One axle carries the whole linkage of a balancing crane on two track rollers and holds a counterweight lever at each end. All its neighbours have 40 mm bores. Tie, struts and rollers already stand in the crane's head when the axle is pushed through them from one side, and the levers go on last, from both ends; from the middle outward the neighbours are centred at 21.5 mm (tie bearing), 52 mm (strut bearing) and 94.5 mm (roller), and the levers' outer faces are at 232 mm, where a bolt and washer must hold each side's row together while the levers still swing. In the worst position each roller pushes up with 17.2 kN and the tie's bearings take all of it; 200 axles are needed a year.

The axle has to pass through the whole row from one side, so it is one plain diameter without shoulders; sleeves between the neighbours can space them. That also lets it be ground centreless in one pass, to 39.99 mm.

The worst bending is at the tie's bearings: 17.2 kN × (94.5 − 21.5) mm = 1.26 kN·m. A 40 mm bar has a section modulus of 6,280 mm³, so it sees 200 MPa. Mild steel would come close to yielding; I use quenched and tempered 42CrMo4.

The length is 464.4 mm, 0.2 mm past each lever's outer face, so the end washers clamp on the axle and leave the levers free. Each end is tapped M16, 31 mm deep, for a bolt that can be tightened hard. A 1 mm chamfer leads the axle into the bearings.

The model, in CadQuery:

```python
"""Axle."""

import math
import cadquery as cq

PLATE_T = 12
PIN_D = 40
END_PLAY = 0.2
LEVER_Y = 220
PITCH = {4: 0.7, 5: 0.8, 6: 1, 8: 1.25, 10: 1.5, 12: 1.75, 16: 2, 20: 2.5}
TAP_DRILL = {4: 3.3, 5: 4.2, 6: 5, 8: 6.8, 10: 8.5, 12: 10.2, 16: 14, 20: 17.5}
AXLE_THREAD = (16, 31)


def tan(degrees):
    return math.tan(math.radians(degrees))


def pilot_depth(m, depth):
    return depth + math.ceil(3 * PITCH[m])


def tapped(m, depth):
    """A blind thread down -Z with its pilot hole."""
    r, deep = TAP_DRILL[m] / 2, pilot_depth(m, depth)
    return (
        cq.Workplane("XZ")
        .polyline([(0, 0), (m / 2, 0), (m / 2, -depth), (r, -depth), (r, -deep), (0, -deep - r / tan(59))])
        .close()
        .revolve(360, (0, 0), (0, 1))
    )


def link_pin(length, m=0, depth=0):
    """A ground pin along Z about its middle, tapped at both ends if a thread size is given."""
    pin = (
        cq.Workplane("XY")
        .circle(PIN_D / 2 - 0.005)
        .extrude(length / 2, both=True)
        .edges("%CIRCLE")
        .chamfer(1)
    )
    if m:
        hole = tapped(m, depth).translate((0, 0, length / 2))
        pin = pin.cut(hole).cut(hole.mirror("XY"))
    return pin


result = link_pin(2 * (LEVER_Y + PLATE_T + END_PLAY), *AXLE_THREAD)
```
